Please design the gear that takes drive from a sheller's lower roller to an idler above it. The idler has 24 teeth of module 1.5, 20° pressure angle, and its axis is fixed 36 mm above the roller's. Both must turn at the same speed, 116 r/min.

Axial positions run outward from the idler's inner face. The idler's teeth fill 0 to 13 mm. A coupling disc turns just inboard of 0 and overlaps your tip circle. A brush gear of 58.5 mm outside diameter runs from 15 to 24 mm, its axis 46.2 mm from the roller's. The roller's shaft is 14.98 mm in diameter and ends at 23 mm.

A jam can put 23 Nm through the gear. It is greased, under a cover. 300 a year.

Equal speed at 36 mm centres fixes 24 teeth of module 1.5. The teeth are 12 mm wide and start at 2 mm, clear of the coupling disc; they end at 14 mm, 1 mm short of the brush gear. They share 11 mm with the idler.

A jam puts 23 / 0.018 = 1,280 N on the teeth, with a contact pressure of about 1,200 MPa. That needs hard flanks, so the gear is 42CrMo4, hobbed and induction-hardened, and the 15 mm bore is ground afterwards. Each tooth is thinned by 0.13 mm for backlash.

A 22 mm hub, 9 mm long, carries the gear out to the shaft's end. It passes the brush gear with 6 mm to spare and lies below the tooth roots, so the hob runs out freely. A 5 mm cross hole takes a spring pin, which carries 23 / 0.0075 = 3.1 kN over two shear planes.

The model, in FreeCAD:

```python
"""Roller gear. z runs outward from the inner face of its teeth, which lies 2 mm outward of the idler's inner face."""

from math import acos, cos, pi, radians, sin, tan
import FreeCAD as App
import Part
from FreeCAD import Vector

ROLLER_GEAR = (1.5, 24, 12, 9)
GEAR_HUB_D = 22
HUB_FILLET = 0.5
BACKLASH = 0.13
PIN_D = 5
BORE = 15


def cross_hole(piece, z):
    """Drills the pin hole along x through the piece."""
    pin = Part.makeCylinder(PIN_D / 2, 2 * GEAR_HUB_D, Vector(-GEAR_HUB_D, 0, z), Vector(1, 0, 0))
    return piece.cut(pin)


def involute(angle):
    return tan(angle) - angle


def polar(r, angle):
    return Vector(r * cos(angle), r * sin(angle), 0)


def spline(points):
    curve = Part.BSplineCurve()
    curve.interpolate(points)
    return curve.toShape()


def make_gear(module, teeth, face, hub):
    """Involute spur gear, 20 degrees, with a tooth on +x; its hub has the pin hole along x."""
    pitch_r = module * teeth / 2
    base_r, root_r, tip_r = pitch_r * cos(radians(20)), pitch_r - 1.25 * module, pitch_r + module
    start_r = max(base_r, root_r)
    radii = [start_r + (tip_r - start_r) * (i / 4) ** 1.5 for i in range(5)]
    half = [BACKLASH / -2 / pitch_r + pi / 2 / teeth + involute(radians(20)) - involute(acos(base_r / r)) for r in radii]

    profile = []
    for middle in [2 * pi * i / teeth for i in range(teeth)]:
        rising = [polar(r, middle - a) for r, a in zip(radii, half)]
        falling = [polar(r, middle + a) for r, a in zip(radii, half)][::-1]
        if start_r > root_r:
            profile.append(Part.LineSegment(polar(root_r, middle - half[0]), rising[0]).toShape())
        profile += [
            spline(rising),
            Part.Arc(rising[-1], polar(tip_r, middle), falling[0]).toShape(),
            spline(falling),
        ]
        if start_r > root_r:
            profile.append(Part.LineSegment(falling[-1], polar(root_r, middle + half[0])).toShape())
        profile.append(
            Part.Arc(
                polar(root_r, middle + half[0]),
                polar(root_r, middle + pi / teeth),
                polar(root_r, middle + 2 * pi / teeth - half[0]),
            ).toShape()
        )

    gear = Part.Face(Part.Wire(profile)).extrude(Vector(0, 0, face))
    gear = gear.fuse(Part.makeCylinder(GEAR_HUB_D / 2, hub, Vector(0, 0, face)))
    hub_foot = [
        e
        for e in gear.Edges
        if isinstance(e.Curve, Part.Circle)
        and abs(e.Curve.Radius - GEAR_HUB_D / 2) < 1e-6
        and abs(e.Curve.Center.z - face) < 1e-6
    ]
    gear = gear.makeFillet(HUB_FILLET, hub_foot)
    gear = cross_hole(gear, face + hub / 2)
    return gear.cut(Part.makeCylinder(BORE / 2, face + hub))


result = make_gear(*ROLLER_GEAR)
Part.show(result)
```
